Between a cabinet's left divider and its front post, 374 mm apart, a cross member separates a drawer from the door below and holds that door's upper pivot and magnetic catch. Measured from the post and back from the front edge, the pivot's nylon socket (ribbed 8 mm, 9 mm of it in the wood) enters from below at 20 and 9 mm and can be pushed sideways with 414 N; a 2.5 mm nail must reach the pin from above to release the door. The catch, whose body reaches 32.5 mm back, has two 3 x 16 screws at 326 and 356 mm, both 26 mm back; at each end the neighbour offers a 34 mm bolt for a 15 mm cam, 45 mm back, and a place for an 8 x 30 dowel, 9 mm back, both 9 mm above the door opening. The yearly need is 3,000.

The pivot decides the material. Its 414 N on a socket 8 mm across and 9 mm deep is 5.8 MPa, on wood only 9 mm from the front edge, so I choose beech. The rail is 18 mm thick, which centres the end fittings, and 60 mm deep, which leaves room for the cams behind the catch with about 5 mm between them.

Everything except the end holes is bored from below in one set-up: the socket, the catch's pilots and both cams. A 3 mm hole continues through the wood over the socket for the nail.

The dowels are not set alike. At the divider the rail takes the longer part of the dowel. At the post its hole is only 12.5 mm deep, because a deep one would run into the socket's hole; this leaves 3.5 mm of wood between them.

The part in OpenSCAD (millimetres):

```openscad
// Left rail, drawn right-handed and mirrored at the end.
//
// The finished part has x = 0 at the divider and x = -374 at the post, y back from the front edge and z up from the underside.

$fn = 96;

WIDTH = 1524;
OVERHANG = 25;
BOARD = 18;  // square edges are sanded off by 0.4 before painting, and drawn sharp
MID = BOARD / 2;
CASE_X = WIDTH / 2 - OVERHANG;
POST_W = 45;
POST_X = CASE_X - POST_W;
BAY_X = 300;  // half the centre opening
DIVIDER_X = BAY_X + BOARD;
SIDE_BAY = POST_X - DIVIDER_X;
RAIL_W = 60;
GAP = 3;
PIVOT_IN = 20;  // from the side of the opening
CAM_D = 15;
CAM_H = 13;
CAM_B = 34;
CAM_PLAY = 0.2;
DOWEL_D = 8;
DOWEL_L = 30;
DOWEL_FACE = 12;
RAIL_CAM_Y = 45;
SLEEVE_D = 8;
SLEEVE_GRIP = 0.1;
SOCKET_L = 10;
RELEASE_D = 3;
CATCH_W = 13;
CATCH_EAR = 3;
CATCH_HOLES = 30;
CATCH_PROUD = 0.8;
STRIKE_T = 1.5;
PANEL_STRIKE_IN = 30;  // from the free edge
CATCH_Y = BOARD + STRIKE_T;
CATCH_MID = (CATCH_W + CATCH_PROUD) / 2;
RAIL_CATCH_X = GAP + PANEL_STRIKE_IN;
CATCH_SCREW = 16;

eps = 0.01;

// Blind holes at the points of the underside, going up.
module drill(points, d, depth) {
    for (p = points)
        translate([p[0], p[1], -eps])
            cylinder(d = d, h = depth + eps);
}

// A blind hole in the end at x = 0, halfway up the board.
module drill_near_end(y, d, depth) {
    translate([-eps, y, MID])
        rotate([0, 90, 0])
            cylinder(d = d, h = depth + eps);
}

// A blind hole in the end at x = SIDE_BAY, halfway up the board.
module drill_far_end(y, d, depth) {
    translate([SIDE_BAY + eps, y, MID])
        rotate([0, -90, 0])
            cylinder(d = d, h = depth + eps);
}

function catch_screws(x) =
    [for (s = [-1, 1]) [x + s * CATCH_HOLES / 2, CATCH_Y + CATCH_MID]];

module right_rail() {
    cams = [[CAM_B, RAIL_CAM_Y], [SIDE_BAY - CAM_B, RAIL_CAM_Y]];
    pivot = [[SIDE_BAY - PIVOT_IN, MID]];

    difference() {
        cube([SIDE_BAY, RAIL_W, BOARD]);

        // The bolt's way in from the edge, and the cam's bore in the face.
        drill_near_end(RAIL_CAM_Y, 8, CAM_B);
        drill_far_end(RAIL_CAM_Y, 8, CAM_B);
        drill(cams, CAM_D + CAM_PLAY, CAM_H + 0.5);

        drill_near_end(MID, DOWEL_D, DOWEL_L - DOWEL_FACE + 1.5);
        drill_far_end(MID, DOWEL_D, DOWEL_FACE + 0.5);  // short, to clear the pivot

        drill(pivot, SLEEVE_D - SLEEVE_GRIP, SOCKET_L);
        drill(pivot, RELEASE_D, BOARD + eps);

        drill(catch_screws(RAIL_CATCH_X), 0.7 * 3, CATCH_SCREW - CATCH_EAR + 1);
    }
}

mirror([1, 0, 0]) right_rail();
```
